The base of a ride-on play excavator is a closed steel box that looks like a pair of crawlers. We need the treads that run over it. Children also step on them when they climb on.

Measured from the ground and the middle of the base, the box is 1,050 mm long and 230 high. Its upper corners are cut at 45° by 65 mm, and its folds have an outside radius of 7 mm. The end walls stand upright from 68 mm above the ground; below that they fold inward. Six treads lie side by side, three on each track, 70 mm from middle to middle.

They live outdoors, in sun, rain and sand. Nothing may stand up enough to trip a child. 240 a year.

The tread has to follow five flat faces and four folds, and stay on them outdoors. EPDM stands sun and rain, and grips a shoe. At 240 a year a strip cut from sheet needs no mould; at 2 mm it bends over the folds as it is glued.

- Thickness: 2 mm, too low to trip on.
- Inner bends: radius 7, the same as the steel's outside.
- Width: 55 mm, which leaves 15 mm between neighbours at their 70 mm pitch, so they read as separate treads.
- Ends: 70 mm above the ground, 2 mm above the lower fold. The glued end lies on a flat face and clear of the sand.

CAD program (build123d, mm):

```python
"""Tread strip."""

import math
from build123d import *

THIN = 2
SHEET = 3
BEND_R = 4
BASE_L = 1050
BASE_H = 230
BASE_CUT = 65
TREAD_W = 55
TREAD_END = 70


def tan(angle):
    return math.tan(math.radians(angle))


def polar(length, angle, start=(0, 0)):
    return start[0] + length * math.cos(math.radians(angle)), start[1] + length * math.sin(math.radians(angle))


def heading(a, b):
    return math.degrees(math.atan2(b[1] - a[1], b[0] - a[0]))


def outline(corners):
    with BuildSketch() as face:
        Polygon(*[c[:2] for c in corners], align=None)
        for x, y, radius in [c for c in corners if len(c) > 2 and c[2]]:
            fillet(face.vertices().sort_by_distance((x, y, 0))[0], radius)
    return face.sketch


def faces_of(line, t, r):
    """Both faces of a folded sheet: it lies to the left of the line, and r is the inner radius of its bends."""
    ways = [Vector(polar(1, heading(a, b))) for a, b in zip(line, line[1:])]
    near, far = [], []
    for corner, a, b in zip(line, [ways[0], *ways], [*ways, ways[-1]]):
        turn, inner = a.cross(b).Z, corner[2] if len(corner) > 2 else r
        radii = (0, 0) if abs(turn) < 1e-9 else (inner + t, inner) if turn > 0 else (inner, inner + t)
        across = t / (1 + a.dot(b))
        near.append((*corner[:2], radii[0]))
        far.append((corner[0] - (a.Y + b.Y) * across, corner[1] + (a.X + b.X) * across, radii[1]))
    return near, far


def section(line, t, r=BEND_R):
    near, far = faces_of(line, t, r)
    return outline(near + far[::-1])


def base_line(end_z, grow=0):
    """The crawler outline, from the rear over the deck to the front."""
    x, top, cut = BASE_L / 2 + grow, BASE_H + grow, BASE_CUT + grow * (1 - tan(22.5))
    rear = [(x, end_z)] if end_z else [(x - cut + SHEET, SHEET), (x, cut)]
    rear += [(x, top - cut), (x - cut, top)]
    return rear + [(-u, z) for u, z in rear[::-1]]


TREAD_LINE = base_line(TREAD_END, THIN)

with BuildPart() as strip:
    extrude(Plane.XZ * section(TREAD_LINE, THIN, BEND_R + SHEET), TREAD_W / 2, both=True)

result = strip.part
```
